- Forms one side of the base of a desktop engraving router, lying on the bench.
- Measured from its front end: 20 mm square cross members butt against its inner face, centred at 10, 271.5 and 320 mm. The last one's rear face is flush with the rail's end, at 330 mm.
- A 20 mm square upright stands on its top face, centred at 271.5 mm.
- Brackets and a brace are clamped to the inner and top faces with bought M5 hammer nuts: head 6 x 10 x 2.8 mm, with two opposite corners rounded to 3 mm and its back bevelled at 45 degrees to 8.6 mm across, neck 5.9 mm, with a spring leaf behind that needs about 2 mm.
- Fitters must be able to shift every joint along the rail to square the frame.
- A stalled slide can load the frame with 135 N.
- The frame has seven more 20 mm members, 220 and 360 mm long, with the same nuts.
- 10,000 a year; indoor use, bare hands.

Joints that can shift anywhere along the rail call for a continuous slot, and a slot is free in an extrusion. I use 6063-T6, sawn to 330 mm, deburred and anodised. The saw leaves sharp edges on both ends, and bare hands can reach them: so every edge there, slots and core hole included, is broken by 0.3 mm before anodising. The other seven members can come from the same die, so one tool serves the whole frame.

The section is 20 mm square with a slot in each face, so either rail fits either side. The mouth is 6.2 mm for the 5.9 mm neck. Behind 1.8 mm lips the slot opens to 11 mm, in which the 10 mm nut can make its quarter turn. It is 6.5 mm deep: lip and nut take 4.6 mm, and the remaining 1.9 mm is for the spring leaf. The slot's lower corners slope at 45 degrees, which leaves more metal around the core. At the nut's back, 4.6 mm deep, the slot is still 9 mm wide, so the nut's bevelled back clears it by 0.2 mm a side.

A 4.2 mm hole runs through the core. The section comes to 168 mm², or 0.15 kg a rail.

CAD program (build123d, mm):

```python
"""Side rail, drawn standing: z = 0 is its front end, and Z runs along it to the rear."""

from build123d import *

PROFILE = 20
FRAME_D = 330
SLOT_W, SLOT_LIP, SLOT_ROOM, SLOT_WALL, SLOT_DEPTH = 6.2, 1.8, 11, 3.6, 6.5  # 20 series, slot 6
CORE_HOLE, PROFILE_R = 4.2, 1
END_BREAK = 0.3  # both sawn ends are deburred by this much, before anodising


def mirrored(half):
    """The points of a right half, followed by their mirror image."""
    return [*half, *((-x, y) for x, y in reversed(half) if x)]


length = FRAME_D

half, face = SLOT_ROOM / 2, PROFILE / 2
slot = mirrored([(half - SLOT_DEPTH + SLOT_WALL, face - SLOT_DEPTH), (half, face - SLOT_WALL), (half, face - SLOT_LIP), (SLOT_W / 2, face - SLOT_LIP), (SLOT_W / 2, face + 1)])
with BuildPart() as part:
    with BuildSketch():
        RectangleRounded(PROFILE, PROFILE, PROFILE_R)
        Circle(CORE_HOLE / 2, mode=Mode.SUBTRACT)
        with PolarLocations(0, 4):
            Polygon(*slot, align=None, mode=Mode.SUBTRACT)
    extrude(amount=length)
    chamfer([e for e in part.edges() if abs(e.center().Z - length / 2) > 1], END_BREAK)  # all edges of the two ends

result = part.part
```
